The tread of a small free roller, ten of which form the rim of a toy car's wheel.

- Wheel: outside radius 36 mm. Each roller's axis passes 29.7 mm from the axle and stands at 45° to it. Seen along the axle, the treads should follow the wheel's circle, so that it rolls without thumping.
- Core: polypropylene, 24.6 mm long, 9.6 mm across in the middle and 9.2 mm at the ends.
- The frame's faces stand 12.5 mm either side of the roller's middle, and the tread must not rub on them.
- Load: up to 31 N on one roller.
- It needs grip on smooth floors and must be quiet.
- Eight million a year.

Grip and quiet ask for a soft tread. A thermoplastic elastomer moulded straight over the polypropylene core bonds to it, so there is no glue and no fitting by hand.

The roller stands at 45°, so a point z along it lies z x sin 45° to the side of the wheel's radius. The tread's radius is therefore √(36² - (z sin 45°)²) - 29.7, less a relief that grows to 0.2 mm at the ends. That makes a barrel of 6.3 mm radius in the middle and 5.3 mm at the ends.

It is 21.6 mm long and leaves 1.5 mm of core bare at each end. The hard core then meets the frame, and the soft tread does not drag on it. The thickness falls from 1.5 mm in the middle to about 0.65 mm at the ends. The mould parts at the crown, the widest place, so both halves draw freely.

The part in CadQuery (millimetres):

```python
"""Roller sleeve."""

import math
import cadquery as cq

WHEEL_R = 36
ROLLER_ANGLE = 45
ROLLER_CIRCLE = 29.7
SLEEVE_HALF = 10.8
CORE_HALF = 12.3
CORE_D = 9.2


def slope(degrees):
    return math.tan(math.radians(degrees))


def core_r(z):
    """The core is thickest in the middle, which gives it draft and keys the sleeve."""
    return CORE_D / 2 + (CORE_HALF - abs(z)) * slope(1)


def make_roller_sleeve():
    """A barrel whose outline, seen along the axle, lies on the wheel's circle."""
    barrel = lambda z: (math.sqrt(WHEEL_R ** 2 - (z * math.sin(math.radians(ROLLER_ANGLE))) ** 2) - ROLLER_CIRCLE - 0.2 * (z / SLEEVE_HALF) ** 2, z)
    return (
        cq.Workplane("XZ")
        .moveTo(*barrel(-SLEEVE_HALF))
        .threePointArc(barrel(0), barrel(SLEEVE_HALF))
        .lineTo(core_r(SLEEVE_HALF), SLEEVE_HALF)
        .lineTo(core_r(0), 0)
        .lineTo(core_r(SLEEVE_HALF), -SLEEVE_HALF)
        .close()
        .revolve(360, (0, 0, 0), (0, 1, 0))
    )


result = make_roller_sleeve()
```
